Four identical holders each carry a 15 × 28 × 7 mm ball bearing on a 6 mm aluminium plate: two for a crawler's drive shafts, two for its roller brush. That makes 800 a year.

- Each plate has a 25 mm hole on the shaft's axis and two M4 threads 38 mm apart across it.
- Radial load is up to 850 N.
- At the drive shafts, a 19 mm sleeve turns inside the plate's hole and bears on the inner ring. Nothing fixed may touch it.
- In three places the bearing must be held both ways along the shaft, yet be replaceable. In the fourth it must slide 1.5 mm each way.
- At the brush, a rotating face stands 16 mm from the plate, and 14 mm within a 29.5 mm circle round the axis; screw heads must clear it too. Where the bearing slides, this face moves with it.
- Outdoors, with water spray.

One part serves all four places if the way of holding the bearing can be left out. I turn it from 6061 bar, with spigot and seat true to each other.

A 3 mm spigot enters the plate's hole and takes the radial load on the 2.5 mm behind its lead-in: 850 / (25 × 2.5) = 13.6 MPa. The two screws only clamp. The spigot's 22 mm bore clears the 19 mm sleeve by 1.5 mm all round.

Inside, a 1.5 mm lip stops the outer ring one way and a circlip in a groove stops it the other. Where the bearing must slide, the circlip is left out. Lip, 7 mm bearing, groove and a last land make 11 mm of height. That land is 1.2 mm, where DIN 472 asks 2.1 mm for the circlip's full load; but even an end thrust of 850 N would shear it at only 850 / (π × 29.4 × 1.2) = 8 MPa. With low M4 button heads it reaches 13.2 mm, inside the 16 mm available. Where the bearing slides, the face can come 1.5 mm nearer: 14.5 mm still clears the heads, and 12.5 mm at the raised middle clears the 11 mm body. The 7.6 mm heads pass beside that middle, with 19 - 3.8 - 14.75 = 0.45 mm to spare. The 48 mm flange gives those heads full support.

CAD program (build123d, mm):

```python
"""Bearing housing for the drive shafts and the brush; the plate's face is z = 0, and the spigot points to -z."""

from build123d import *

SIDES = (1, -1)  # the two sides of the axis
CLEAR = {3: 3.4, 4: 4.5, 5: 5.5, 6: 6.6}
MAIN_BEARING = (15, 28, 7)
LEAD_IN = 0.5
HOUSING_D, HOUSING_HEIGHT, HOUSING_CIRCLE = 48, 11, 38
HOUSING_PILOT, HOUSING_SPIGOT, HOUSING_MOUTH, HOUSING_LIP = 25, 3, 22, 1.5
HOUSING_CLIP = (23.6, 29.4, 1.2)  # DIN 472 28, as it sits in its groove
BEARING_TOP = HOUSING_LIP + MAIN_BEARING[2]


def turned(profile):
    """The half section of a round piece, from its corners (diameter, z)."""
    with BuildSketch(Plane.XZ) as section:
        with BuildLine():
            Polyline([(d / 2, z) for d, z in profile], close=True)
        make_face()
    return section.sketch


def stepped(steps, start=0, first=LEAD_IN, last=LEAD_IN):
    """Corners (diameter, z) of a row of steps (diameter, end); a negative chamfer opens a bore."""
    corners, z = [], start
    for d, end in steps:
        corners += [(d, z), (d, end)]
        z = end
    (d0, z0), (d1, z1) = corners[0], corners[-1]
    head = [(d0 - 2 * first, z0), (d0, z0 + abs(first))] if first else [corners[0]]
    tail = [(d1, z1 - abs(last)), (d1 - 2 * last, z1)] if last else [corners[-1]]
    return head + corners[1:-1] + tail


def lathe_section(outside, inside=None):
    return turned(outside + (inside or [(0, outside[0][1]), (0, outside[-1][1])])[::-1])


BEARING_HOUSING = (stepped([(HOUSING_PILOT - 0.04, 0), (HOUSING_D, HOUSING_HEIGHT)], -HOUSING_SPIGOT, last=1), stepped([
    (HOUSING_MOUTH, HOUSING_LIP), (MAIN_BEARING[1], BEARING_TOP), (HOUSING_CLIP[1], BEARING_TOP + HOUSING_CLIP[2] + 0.1), (MAIN_BEARING[1], HOUSING_HEIGHT)], -HOUSING_SPIGOT, 0, -0.3))
HOUSING_SCREWS = [(s * HOUSING_CIRCLE / 2, 0) for s in SIDES]

with BuildPart() as housing:
    revolve(lathe_section(*BEARING_HOUSING), Axis.Z)
    with Locations(HOUSING_SCREWS):
        Hole(CLEAR[4] / 2)

result = housing.part
```
